- The fast shaft of a robot joint: it links motor, brake, encoder and gear.
- Datum: front end; distances run back along the axis.
- 0 to 12.5 mm: gear's wave generator, bored to order for 22 mm.
- 13 to 17: lip seal for 25 mm.
- 19 to 26 and 57 to 64: ball bearings, 25 mm bore. The front one must hold the shaft both ways; the rear one floats in its housing.
- From 31: motor rotor, 30 mm bore, 17 or 22 mm long, bonded, fitted from behind.
- 64 to 87: brake disc and encoder hub, bored to order for 24 mm.
- 75 to 79: a bearing 21 mm outside, inside the shaft. It carries a 15 mm cable tube that runs right through and turns separately.
- Torque 4.1 N m peak, brake 3.2 N m; 3,070 rpm. Grease at the front.
- 60 a year.

At 3,070 rpm the seal's lip rubs at about 4 m/s, so its track must be hard and smooth. That calls for steel: 42CrMo4, turned from quenched and tempered bar, hardened at the seal and ground on the seats.

A 17 mm bore clears the cable tube by 1 mm all round. At the back it opens to 21 mm for the small bearing.

The front bearing is pressed against a 28 mm shoulder and locked by a circlip in a groove between bearing and seal. A 34 mm collar sets the rotor's place. Everything behind the collar is smaller than 30 mm, so the rotor slides on from the back.

One flat on each end drives the hubs, which is simpler than keyways in such thin walls. The thinnest place is the tail's flat over the bearing's bore, at 0.9 mm. The brake's 3.2 N m gives only about 5 MPa of shear there.

The model, in build123d:

```python
"""Rotor shaft. Its front end, the brief's datum, lies at z = -64; the brief's distances run from there towards -Z."""

import math
from build123d import *

SLIP = 0.02
GRIP = 0.01
FINE_BOND = 0.01
ROTOR_SEAT_R = 15
ROTOR_FACE = -95
BALL_R, BALL, FRONT_BALL, REAR_BALL = (12.5, 18.5), 7, -90, -128  # bearing 6805, clearance C3
CIRCLIP, CIRCLIP_R = 1.2, 11.95  # DIN 471, 25 mm
SHAFT_Z, SHAFT_BORE_R, CAM_SHOULDER = (-151, -64), 8.5, -76.5
CAM_SEAT, TAIL_SEAT = (11, 10.2), (12, 11.4)  # the rotor shaft's two ends: radius and flat
TAIL_BALL_R, TAIL_BALL_Z = (7.5, 10.5), (-143, -139)  # bearing 6702 carries the central tube's tail inside the rotor shaft


def chamfered(profile):
    """The corners of a profile; a third number chamfers that corner."""
    corners = []
    for before, here, after in zip(profile[-1:] + profile, profile, profile[1:] + profile):
        if len(here) == 2:
            corners.append(tuple(here))
            continue
        for other in (before, after):
            share = here[2] / math.dist(here[:2], other[:2])
            corners.append(tuple(h + (o - h) * share for h, o in zip(here[:2], other)))
    return corners


def half_section(profile):
    """The sketch of a turned profile of (radius, z)."""
    with BuildSketch(Plane.XZ) as sketch:
        with BuildLine():
            Polyline(*chamfered(profile), close=True)
        make_face()
    return sketch.sketch


def outline(plane, corners, radius=0):
    """The sketch of a polygon, with rounded corners if a radius is given."""
    with BuildSketch(plane) as sketch:
        with BuildLine():
            Polyline(*chamfered(corners), close=True)
        make_face()
        if radius:
            fillet(sketch.vertices(), radius)
    return sketch.sketch


def rectangle(x0, x1, y0, y1):
    return [(x0, y0), (x1, y0), (x1, y1), (x0, y1)]


JOURNAL_R = BALL_R[0] + GRIP / 2
CAM_SEAT_R, TAIL_R, TAIL_BORE_R = CAM_SEAT[0] - FINE_BOND, TAIL_SEAT[0] - SLIP, TAIL_BALL_R[1] - GRIP / 2
CIRCLIP_GROOVE = (FRONT_BALL + BALL - 0.1, FRONT_BALL + BALL + CIRCLIP)
ROTOR_SHAFT = [(SHAFT_BORE_R, SHAFT_Z[1]), (CAM_SEAT_R, SHAFT_Z[1], 0.5), (CAM_SEAT_R, CAM_SHOULDER), (JOURNAL_R, CAM_SHOULDER, 0.5),
               (JOURNAL_R, CIRCLIP_GROOVE[1]), (CIRCLIP_R, CIRCLIP_GROOVE[1]), (CIRCLIP_R, CIRCLIP_GROOVE[0]), (JOURNAL_R, CIRCLIP_GROOVE[0]),
               (JOURNAL_R, FRONT_BALL), (BALL_R[0] + 1.5, FRONT_BALL), (BALL_R[0] + 1.5, ROTOR_FACE + 2), (ROTOR_SEAT_R + 2, ROTOR_FACE + 2, 0.5), (ROTOR_SEAT_R + 2, ROTOR_FACE),
               (ROTOR_SEAT_R - SLIP, ROTOR_FACE), (ROTOR_SEAT_R - SLIP, REAR_BALL + BALL + 2, 0.5), (BALL_R[0] + 1.5, REAR_BALL + BALL + 2), (BALL_R[0] + 1.5, REAR_BALL + BALL),
               (JOURNAL_R, REAR_BALL + BALL), (JOURNAL_R, REAR_BALL, 0.3), (TAIL_R, REAR_BALL), (TAIL_R, SHAFT_Z[0], 0.3),
               (TAIL_BORE_R, SHAFT_Z[0], 0.3), (TAIL_BORE_R, TAIL_BALL_Z[1]), (TAIL_BORE_R - 0.9, TAIL_BALL_Z[1]), (TAIL_BORE_R - 0.9, TAIL_BALL_Z[1] + 1), (SHAFT_BORE_R, TAIL_BALL_Z[1] + 2)]

with BuildPart() as shaft:
    revolve(half_section(ROTOR_SHAFT), Axis.Z)
    for (_, flat), z0, z1 in ((TAIL_SEAT, SHAFT_Z[0], REAR_BALL), (CAM_SEAT, CAM_SHOULDER, SHAFT_Z[1])):
        extrude(outline(Plane.XZ, rectangle(flat, BALL_R[0], z0, z1)), amount=BALL_R[0], both=True, mode=Mode.SUBTRACT)

result = shaft.part
```
